- Couples one end of a tension spring to a pivot on a robot arm. Each arm has two springs, so 4,000 are needed a year.
- Pivot: a 16 mm shoulder bolt, 16 mm long under its head, with a bronze bush 18 mm outside and 15 mm long. The spring's centreline runs through the middle of that length.
- At one end, the pivot sits on a cap 68 mm across, whose rim lies 8 mm behind the mounting face.
- Spring: 56 mm outside, 7 mm wire, hook inside bottom 51.5 mm from the pivot.
- An 8 mm rod fixed at one end slides in an 11 mm tube fixed at the other, beside the spring's axis, to stop whipping.
- Pull: 880 N, swinging.

One shape should serve both ends of the spring, so the guide hole is stepped: 11.1 mm for the tube, then 8.1 mm deeper for the rod. It lies 12 mm off the axis, clear of the hook's slot.

The tongue is milled to 15.8 mm, which leaves 0.2 mm on the bolt's shoulder. It stays that thin to 36 mm from the pivot, past the cap's 34 mm radius. Beyond it the body grows to 41 mm and fills the spring's 42 mm bore, so it also centres the coils.

The hook lies in a 9 mm slot, round a 10 mm cross pin at 56.5 mm that is held in both cheeks. I prefer the pin to a drilled eye, because a closed hook could not be threaded through.

Beside the bush the steel carries 880 N on about 200 mm², 4.4 MPa, so plain C45 will do. It is turned from bar, then milled and drilled.

The model, in build123d:

```python
"""Spring eye. The spring's hook lies in its slot, round a cross pin."""

import math
from build123d import *

DRAFT = 2
LEAD_IN = 0.5
GLUE = 0.1


def polar(radius, angle, centre=(0, 0)):
    return centre[0] + radius * math.cos(math.radians(angle)), centre[1] + radius * math.sin(math.radians(angle))


SPRING_WIRE = 7
SPRING_SEAT = 48
EYE_FLAT, EYE_HALF, EYE_END, HOOK_PIN = 36, 7.9, 112, SPRING_SEAT + (SPRING_WIRE + 10) / 2
SPRING_EYE, HOOK_SLOT = ([(22, -16, -10, 32), (32, -10, 22), (32, 22, 40, 41), (41, 40, EYE_END)], []), [(SPRING_SEAT, 0, 4.5), (EYE_END + 6, 0, 4.5)]
GUIDE_ROD = (8, 66, 340)
GUIDE_TUBE = (11, 90, 318)
GUIDE_Y = 12


def outline(circles, inset=0):
    """The taut line round circles (x, y, r), which are given anticlockwise."""
    circles = [(x, y, r - inset) for x, y, r in circles]
    if len(circles) == 1:
        return Wire.make_circle(circles[0][2], Plane(origin=(*circles[0][:2], 0)))
    pairs = list(zip(circles, circles[1:] + circles[:1]))
    normals = [math.degrees(math.atan2(b[1] - a[1], b[0] - a[0]) - math.acos((a[2] - b[2]) / math.dist(a[:2], b[:2]))) for a, b in pairs]
    edges = []
    for (a, b), before, after in zip(pairs, normals[-1:] + normals, normals):
        middle = before + (after - before) % 360 / 2
        edges.append(Edge.make_three_point_arc(*(polar(a[2], angle, a) for angle in (before, middle, after))))
        edges.append(Edge.make_line(polar(a[2], after, a), polar(b[2], after, b)))
    return Wire(edges)


def block(circles, start, end, edge=0, inset=0, draft=DRAFT, on=Plane.XY):
    """A body that narrows by its draft, if any, from start to end, where its edge may be rounded. Here it shapes the cuts."""
    lean = abs(end - start) * math.tan(math.radians(draft))
    if len(circles) == 1 and draft:
        x, y, r = circles[0]
        body = Solid.make_cone(r - inset, r - inset - lean, abs(end - start), Plane(origin=(x, y, start), z_dir=(0, 0, end - start)))
    elif draft:
        body = Solid.make_loft([Pos(0, 0, start) * outline(circles, inset), Pos(0, 0, end) * outline(circles, inset + lean)], ruled=True)
    else:
        body = Solid.extrude(Face(Pos(0, 0, start) * outline(circles, inset)), (0, 0, end - start))
    if edge:
        body = body.fillet(edge, body.faces().sort_by(Axis.Z)[-1 if end > start else 0].edges())
    return on.location * body


def bosses(points, radius, start, end, edge=0, **words):
    return [block([(x, y, radius)], start, end, edge, **words) for x, y in points]


def holes(points, d, start, end, on=Plane.XY):
    add(bosses(points, d / 2, start, end, draft=0, on=on), mode=Mode.SUBTRACT)


def countersinks(points, d, mouth, start, end, on=Plane.XY):
    add([on.location * Solid.make_cone(mouth / 2, d / 2, (mouth - d) / 2, Plane(origin=(x, y, start), z_dir=(0, 0, end - start))) for x, y in points], mode=Mode.SUBTRACT)


def seats(points, d, start, end, on=Plane.XY):
    """Bores with a lead-in at their mouths."""
    holes(points, d, start, end, on)
    countersinks(points, d, d + 2 * LEAD_IN, start, end, on)


def half_section(steps):
    """The (r, z) corners of a turned piece, with a lead-in on each square outside corner."""
    outside, inside = ([p for d, z0, z1, *cone in side for p in ((d / 2, z0), ((cone or [d])[0] / 2, z1))] for side in steps)
    low, high = outside[0][1], outside[-1][1]
    if not inside or inside[0][1] > low:
        inside = [(0, low), (0, inside[0][1] if inside else high)] + inside
    points = list(dict.fromkeys(outside + inside[::-1]))
    section = []
    for a, b, c in zip(points[-1:] + points, points, points[1:] + points[:1]):
        before, after = Vector(b) - Vector(a), Vector(c) - Vector(b)
        if b[0] and before.normalized().cross(after.normalized()).Z > 0.99 and min(before.length, after.length) > 2 * LEAD_IN:
            section += [tuple(Vector(b) + way.normalized() * LEAD_IN)[:2] for way in (-before, after)]
        else:
            section.append(b)
    return section


def revolved(points):
    return Solid.revolve(Face(Wire.make_polygon([(r, 0, z) for r, z in points])), 360, Axis.Z)


def turned(steps):
    add(revolved(half_section(steps)))


def slab(x0, x1, y0, y1, z0, z1):
    return Solid.make_box(x1 - x0, y1 - y0, z1 - z0, Plane(origin=(x0, y0, z0)))


SIDE = Plane.XZ  # seen from the arm's right; heights run toward -y
LYING = Plane(origin=(0, 0, 0), x_dir=(0, 0, 1), z_dir=(1, 0, 0))  # seen on the tongue's edge; its x runs from the pivot toward the spring
MIDDLE = [(0, 0)]

with BuildPart() as eye:
    turned(SPRING_EYE)
    add([slab(-30, 30, EYE_HALF, 30, -20, EYE_FLAT), slab(-30, 30, -30, -EYE_HALF, -20, EYE_FLAT)], mode=Mode.SUBTRACT)
    seats(MIDDLE, 18, EYE_HALF, -EYE_HALF, SIDE)
    add(block(HOOK_SLOT, -30, 30, draft=0, on=LYING), mode=Mode.SUBTRACT)
    holes([(0, HOOK_PIN)], 10 + GLUE, -30, 30, SIDE)
    for d, floor, _ in (GUIDE_TUBE, GUIDE_ROD):
        holes([(0, GUIDE_Y)], d + GLUE, EYE_END, floor)

result = eye.part
```
